- The upper return wheel of a vertical belt lift.
- Datum: the belt's middle plane, positive to the front, in mm.
- Belt: HTD 8M, 15 wide, teeth inward. The drive wheel below has 38 teeth, and both strands must run parallel.
- It turns on a double-row ball bearing, 15 × 35 × 15.9, centred on the datum.
- The tensioner's face lies at -12.5; the moving carriage passes at +17.5.
- A loose steel guide ring is already made for the drive wheel: 102 outside, 2 thick, four countersunk M3 holes on an 80 circle. It can be used here too.
- Radial load: 2 × 1,200 N at rated pull, 2 × 1,900 N at peak, plus belt pretension. Speed 30 rpm.
- Dry and indoors, 100 a year.

Parallel strands call for the drive wheel's size again: 38 teeth, 95.4 mm over the tips. The belt's teeth face the wheel, so I cut matching grooves; on a smooth rim the belt would ride on its tooth tips.

The toothed face is 16 mm wide, 0.5 mm more than the belt on each side. The rear flange, 102 mm across, is turned in one piece with the wheel. The front stays open so that a cutter can run out of the grooves, and the loose guide ring then closes it on four M3 threads.

The bearing seat is bored in the same chucking as the rim, with 0.02 mm for retaining compound, against a 2 mm shoulder. The double-row bearing sits in the belt's plane and takes the pull without tilting. The wheel's back ends at -10, which leaves 2.5 mm to the tensioner. I turn it from 6061 and anodise it.

CAD program (CadQuery, mm):

```python
"""Idler. Toothed and flanged like the drive pulley."""

import math
import cadquery as cq

BOND = 0.02
LEAD = 0.4  # lead-in chamfer

BELT_PITCH = 8
PULLEY_TEETH = 38
BELT_Y = (-80, -65)
GROOVE_DEPTH, GROOVE_R, GROOVE_FLANK, TOOTH_TIP_R = 3.6, 2.65, 7, 1  # the groove for that belt, ISO 13050 H8M
PULLEY_D = round(BELT_PITCH * PULLEY_TEETH / math.pi - 1.37, 1)
IDLER_BEARING = (15, 35, 15.9)
PULLEY_FLANGE_D, PULLEY_FLANGE_T = 102, 2
SCREW_D, SCREW_LENGTH, SCREW_PITCH, TAP_DRILL = 3, 8, 0.5, 2.5
SCREW_CIRCLE_D, SCREW_COUNT = 80, 4


def belt_groove(height):
    """The room for one belt tooth, below a rim on x = 0: a round floor between leaning flanks."""
    flank = math.radians(GROOVE_FLANK)
    middle = GROOVE_R - GROOVE_DEPTH
    apex = middle - GROOVE_R / math.sin(flank)
    x, y = middle - GROOVE_R * math.sin(flank), GROOVE_R * math.cos(flank)
    mouth = (1 - apex) * math.tan(flank)
    return (
        cq.Workplane("XY")
        .moveTo(1, mouth)
        .lineTo(x, y)
        .threePointArc((-GROOVE_DEPTH, 0), (x, -y))
        .lineTo(1, -mouth)
        .close()
        .extrude(height)
    )


def toothed_wheel(z):
    height = z[1] - z[0]
    groove = belt_groove(height).val()
    grooves = (
        cq.Workplane("XY", origin=(0, 0, z[0]))
        .polarArray(PULLEY_D / 2, 0, 360, PULLEY_TEETH)
        .eachpoint(lambda at: groove.moved(at))
    )
    return (
        cq.Workplane("XY", origin=(0, 0, z[0]))
        .circle(PULLEY_D / 2)
        .extrude(height)
        .cut(grooves)
        .edges("|Z")
        .filter(lambda e: math.hypot(e.Center().x, e.Center().y) > PULLEY_D / 2 - 0.1)
        .fillet(TOOTH_TIP_R)
    )


def tapped_holes(seat_z):
    """Tapped holes beyond the grip: blind with the drill's run-out."""
    top = 0.2 - PULLEY_FLANGE_T
    end = -(SCREW_LENGTH + 1.5 * SCREW_PITCH + 0.1)
    floor = end - 1.5 * SCREW_PITCH - 0.1
    hole = (
        cq.Workplane("XZ")
        .polyline([
            (0, floor - 0.3 * TAP_DRILL),
            (TAP_DRILL / 2, floor),
            (TAP_DRILL / 2, end),
            (SCREW_D / 2, end),
            (SCREW_D / 2, top),
            (0, top),
        ])
        .close()
        .revolve(360, (0, 0, 0), (0, 1, 0))
        .val()
    )
    return (
        cq.Workplane("XY", origin=(0, 0, seat_z))
        .polarArray(SCREW_CIRCLE_D / 2, 45, 360, SCREW_COUNT)
        .eachpoint(lambda at: hole.moved(at))
    )


teeth_width = BELT_Y[1] - BELT_Y[0] + 1
IDLER_TEETH_Z = (-teeth_width / 2, teeth_width / 2)

seat, width, (a, b) = IDLER_BEARING[1] + BOND, IDLER_BEARING[2], IDLER_TEETH_Z
back = a - PULLEY_FLANGE_T

flange = (
    cq.Workplane("XY", origin=(0, 0, back))
    .circle(PULLEY_FLANGE_D / 2)
    .extrude(PULLEY_FLANGE_T)
    .edges("%CIRCLE")
    .chamfer(LEAD)
)

# the bearing's seat, with a shoulder at the flange end
bore = (
    cq.Workplane("XZ")
    .polyline([
        (0, back - 1),
        (seat / 2 - 2, back - 1),
        (seat / 2 - 2, -width / 2),
        (seat / 2, -width / 2),
        (seat / 2, b - LEAD),
        (seat / 2 + LEAD, b),
        (seat / 2 + LEAD, b + 1),
        (0, b + 1),
    ])
    .close()
    .revolve(360, (0, 0, 0), (0, 1, 0))
)

result = (
    toothed_wheel(IDLER_TEETH_Z)
    .union(flange)
    .cut(bore)
    .cut(tapped_holes(b + PULLEY_FLANGE_T))
)
```
